Users of a strong servo often pull links on two or four sides of the shaft and want a choice of radius. The lever for this goes into the kit, 10,000 a year. Origin: end face of the shaft, z outward, mm.

- Shaft: 15 round flutes of 0.8 radius on an 8.3 circle, 7.6 over the teeth, from z −7 to 0. M3 × 8 screw, head 5.6 across. The servo's cover reaches z −6.8.
- Links run within 0.5 of z 0. Their holes are 1.8, opened up by the user, and 5 apart in a row.
- Radii from 10 or less to 24 or more, in steps of 3.5 at most.
- A link's neutral can be set more finely than the spline's 24°.
- Stall torque 5.9 N m, all of which may go through one arm.
- The shaft's two bearings are rated 710 N static. At stall, a link 20 mm out puts 680 N on the upper one, and a link further in overloads it.
- No play on the shaft; dry use.

Four arms at right angles serve links on every side. Holes in a row must be 5 mm apart, so the two pairs of arms are staggered: one starts at 8.8 mm, the other at 11.8. Together they give eight radii up to 26.8 mm, in steps of 2 and 3 mm.

Half a turn is seven and a half spline teeth. Swapping opposite arms therefore shifts the neutral by 12°.

It is moulded in acetal, with a 5 mm plate centred 0.1 mm below the shaft's end. With 5.9 N m on the outer hole of one arm, the link pulls 220 N. Where the arm leaves the 19.4 mm hub, 10 mm wide, that gives about 48 MPa, under acetal's yield of some 65 MPa. A stall on the innermost hole pulls 670 N, so that hole has to be opened to 2.5 mm or more, which keeps its wall at 54 MPa. The horn then holds, but the shaft's upper bearing gets about 1380 N, nearly twice its rating. A link that can stall the servo therefore belongs on a hole at 21.8 mm or beyond; at the servo's rated 2 N m, every hole keeps the bearings under 470 N.

The socket is 0.02 mm tight on every flank, so the horn is pushed on and the screw draws it home. It is 6.2 mm deep, which keeps the hub 0.6 mm off the cover.

The model, in CadQuery:

```python
"""Cross horn."""

import math
import cadquery as cq

DRAFT = 0.6
LEAD_IN = 0.3
SPLINE_TEETH = 15
SPLINE_D = 7.6
SPLINE_ROOT_D = 6.7
FLUTE_R = 0.8  # the shaft's flutes are round
FLUTE_AT = SPLINE_ROOT_D / 2 + FLUTE_R
HORN_T, HUB_D, HUB_H, SOCKET_DEEP = 5, 11.6, 8.6, 6.2
SOCKET_GRIP, SOCKET_MOUTH = 0.02, 7.8  # tight on every flank: a horn is pushed on, and its screw draws it home
HORN_SCREW_HOLE, HORN_SEAT_D, HORN_SEAT_DEEP = 3.2, 6.2, 0.6
LINK_HOLE, LINK_PITCH, TIP_R = 1.8, 5, 3.5
CROSS_HUB_D, CROSS_ROOT_R, CROSS_ROWS, CROSS_HOLES = 19.4, 5.7, (8.8, 11.8), 4


def polar(radius, degrees):
    return radius * math.cos(math.radians(degrees)), radius * math.sin(math.radians(degrees))


def level(z):
    return cq.Workplane("XY", origin=(0, 0, z))


def horn(plate, holes):
    """A horn with its outer face on z = 0 and its splined hub up."""
    hub = level(HORN_T).circle(HUB_D / 2).extrude(HUB_H - HORN_T, taper=DRAFT)
    # socket for the 15-tooth spline
    flutes = (
        level(HUB_H)
        .polarArray(FLUTE_AT, 0, 360, SPLINE_TEETH)
        .circle(FLUTE_R + SOCKET_GRIP)
        .extrude(-SOCKET_DEEP)
    )
    socket = level(HUB_H).circle(SPLINE_D / 2 - SOCKET_GRIP).extrude(-SOCKET_DEEP).cut(flutes)
    lead_in = cq.Solid.makeCone(
        SOCKET_MOUTH / 2,
        SOCKET_MOUTH / 2 - 2 * LEAD_IN,
        2 * LEAD_IN,
        cq.Vector(0, 0, HUB_H),
        cq.Vector(0, 0, -1),
    )
    return (
        level(0)
        .placeSketch(plate)
        .extrude(HORN_T, taper=DRAFT)
        .union(hub)
        .cut(socket)
        .cut(cq.Workplane(obj=lead_in))
        .faces("<Z")
        .workplane(origin=(0, 0, 0))
        .cboreHole(HORN_SCREW_HOLE, HORN_SEAT_D, HORN_SEAT_DEEP)
        .cut(level(0).pushPoints(holes).circle(LINK_HOLE / 2).extrude(HORN_T))
    )


def lever(root_r, length, turn=0):
    """The plan of a tapered arm with round ends."""
    lean = math.degrees(math.acos((root_r - TIP_R) / length))
    root, tip = polar(root_r, lean), polar(TIP_R, lean)
    return (
        cq.Workplane("XY")
        .moveTo(*root)
        .threePointArc((-root_r, 0), (root[0], -root[1]))
        .lineTo(length + tip[0], -tip[1])
        .threePointArc((length + TIP_R, 0), (length + tip[0], tip[1]))
        .close()
        .rotate((0, 0, 0), (0, 0, 1), turn)
        .val()
    )


plate = cq.Sketch().circle(CROSS_HUB_D / 2)
for k in range(4):
    plate = plate.face(lever(CROSS_ROOT_R, CROSS_ROWS[k % 2] + (CROSS_HOLES - 1) * LINK_PITCH, 90 * k))
plate = plate.clean()

result = horn(plate, [polar(CROSS_ROWS[k % 2] + n * LINK_PITCH, 90 * k) for k in range(4) for n in range(CROSS_HOLES)])
```
